The middle body of a hydraulic breaker guides the piston and carries its oil. Heights are from its lower joint face; the upper one is at 250.

- Heads at both ends: 110 mm square, with centring recesses 70 mm wide and 10 deep. Four M16 tie rods on a 76 mm square, tightened to 300 N m, clamp the stack.
- Piston: 42 mm rod below, 52 mm land 102 long, 40 mm tail above. At rest the land starts at 48. It turns back 55 higher and must stop softly if it overruns to 70.
- A 60 mm seal retainer sits from 220 upward, sealed by two O-rings of 3 mm cord.
- The upper head holds nitrogen at 2.8 MPa. An O-ring 69 x 3 in its recess, at 253 to 257, seals on the upper spigot.
- The rod needs a wiper, two seals 42 x 50 x 5, and a drain.
- The control valve bolts to one side with four M8 screws, 20 mm to each side of the middle, at 42 and 222. Main ways of 20 mm at 69 and 199, pilots of 8 mm at 102 and 120, drains of 5 mm at 27 and 235, starting feed of 3 mm at 46.
- Oil at 11.7 MPa. 60 a year.

I start from 110 mm square 42CrMo4 bar, which matches the heads and gives the valve a flat face. The bores and both spigots are turned, so they share one axis, and the ports are drilled afterwards.

The bore steps from 42 to 52 mm at height 48 and to 60 mm at 220. Two oil galleries, 62 mm in diameter and 22 wide, stop 10 mm short of the ends of the 52 mm bore. The land shuts in oil there, and that cushions an overrun. Four grooves in the rod bore take wiper, seals and drain.

Between a gallery and the nearest tie-rod hole the wall is 14 mm. At 11.7 MPa that is about 11.7 × 31 / 14 = 26 MPa.

The spigots are 9.7 mm long in 10 mm recesses. The tie rods therefore clamp the square faces, and the spigots centre the heads. The upper spigot also keeps the nitrogen in: the head's O-ring presses on it, so it is turned smooth and has a longer lead-in.

The model, in CadQuery:

```python
"""Breaker cylinder. Z runs up from the breaker's nose, so the lower joint face lies at z = 270."""

import math
import cadquery as cq

PIN_PLAY = 0.06
CLEAR = {3: 3.4, 4: 4.5, 5: 5.5, 6: 6.6, 8: 9, 10: 11, 12: 13.5, 16: 17.5}
PITCH = {3: 0.5, 4: 0.7, 5: 0.8, 6: 1, 8: 1.25, 10: 1.5, 12: 1.75, 16: 2, 24: 3}
BODY = 110
FRONT_HEAD_L = 270
CYLINDER_L = 250
SPIGOT = (70, 10)
SPIGOT_RELIEF = 0.3  # the cylinder's spigots end short of their recesses, so that the heads seat on its square faces
TIE_PITCH = 76
VALVE_THREAD = 14
SEAL_GROOVE = (4, 6)  # depth and width
ROD_GROOVES, TAIL_GROOVES = (264, 274, 284, 294), (502, 511, 520)
SEAL_SEAT = (60, 490)
SEAT_GROOVE = (64.8, 4)
SEAT_GROOVES = (494, 512)
PISTON_D = (42, 52, 40)
PISTON_Z = (197, 318, 420, 533)
CUSHION, GALLERY, STEP_RELIEF = 10, (62, 22), (48, 4)  # beyond each gallery the land shuts in a cushion of oil
GALLERIES = (PISTON_Z[1] + CUSHION, SEAL_SEAT[1] - CUSHION - GALLERY[1])
OIL_PORTS = {20: [z + GALLERY[1] / 2 for z in GALLERIES], 8: [372, 390], 5: [z + SEAL_GROOVE[1] / 2 for z in (ROD_GROOVES[3], TAIL_GROOVES[0])],
             3: [PISTON_Z[1] - STEP_RELIEF[1] / 2]}  # feeds the lower cushion, so that oil and not the arm's thrust lifts the piston from rest
VALVE_SCREWS = [(y, z) for y in (-20, 20) for z in (312, 492)]


def tan(angle):
    return math.tan(math.radians(angle))


def turned(*profile):
    """Revolves (diameter, z) corners about Z."""
    return cq.Workplane("XZ").polyline([(d / 2, z) for d, z in profile]).close().revolve(360, (0, 0, 0), (0, 1, 0))


def tap_drill(d):
    return round(d - PITCH[d] + 0.01, 1)


def tapped(d, depth):
    """The cutter for a blind tapped hole with its drill point, along +X from the origin."""
    r, drilled = tap_drill(d) / 2, depth + 3 * PITCH[d]
    return (
        cq.Workplane("XY")
        .polyline([(0, 0), (0, d / 2), (depth, d / 2), (depth, r), (drilled, r), (drilled + r / tan(59), 0)])
        .close()
        .revolve(360, (0, 0, 0), (1, 0, 0))
    )


def grooves(body, d, starts, width):
    for z in starts:
        body = body.cut(cq.Workplane("XY", origin=(0, 0, z)).circle(d / 2).extrude(width))
    return body


low, top, half, spigot = FRONT_HEAD_L, FRONT_HEAD_L + CYLINDER_L, BODY / 2, SPIGOT[0] - PIN_PLAY
z0, z1, (rod, land, _), (seat, floor) = low - SPIGOT[1] + SPIGOT_RELIEF, top + SPIGOT[1] - SPIGOT_RELIEF, PISTON_D, SEAL_SEAT

cylinder = (
    cq.Workplane("XY", origin=(0, 0, low))
    .rect(BODY, BODY)
    .extrude(CYLINDER_L)
    .edges("|Z")
    .fillet(4)
    .union(turned((0, z0), (spigot - 1, z0), (spigot, z0 + 0.5), (spigot, z1 - 1.5), (spigot - 2, z1), (0, z1)))
    .cut(turned((0, z0), (rod + 1, z0), (rod, z0 + 0.5), (rod, PISTON_Z[1]), (land, PISTON_Z[1]), (land, floor - 0.5), (land + 1, floor), SEAL_SEAT,
                (seat, z1 - 1), (seat + 2, z1), (0, z1)))
)
cylinder = grooves(cylinder, rod + 2 * SEAL_GROOVE[0], ROD_GROOVES, SEAL_GROOVE[1])
cylinder = grooves(cylinder, STEP_RELIEF[0], [PISTON_Z[1] - STEP_RELIEF[1]], STEP_RELIEF[1])  # the piston comes to rest clear of its guide's edge
cylinder = grooves(cylinder, GALLERY[0], GALLERIES, GALLERY[1])
cylinder = grooves(cylinder, SEAT_GROOVE[0], SEAT_GROOVES, SEAT_GROOVE[1])
cylinder = cylinder.cut(
    cq.Workplane("XY", origin=(0, 0, low)).rarray(TIE_PITCH, TIE_PITCH, 2, 2).circle(CLEAR[16] / 2).extrude(CYLINDER_L)
)
for d, heights in OIL_PORTS.items():
    cylinder = cylinder.cut(
        cq.Workplane("YZ", origin=(-half, 0, 0)).pushPoints([(0, z) for z in heights]).circle(d / 2).extrude(half)
    )
for y, z in VALVE_SCREWS:
    cylinder = cylinder.cut(tapped(8, VALVE_THREAD).translate((-half, y, z)))

result = cylinder
```
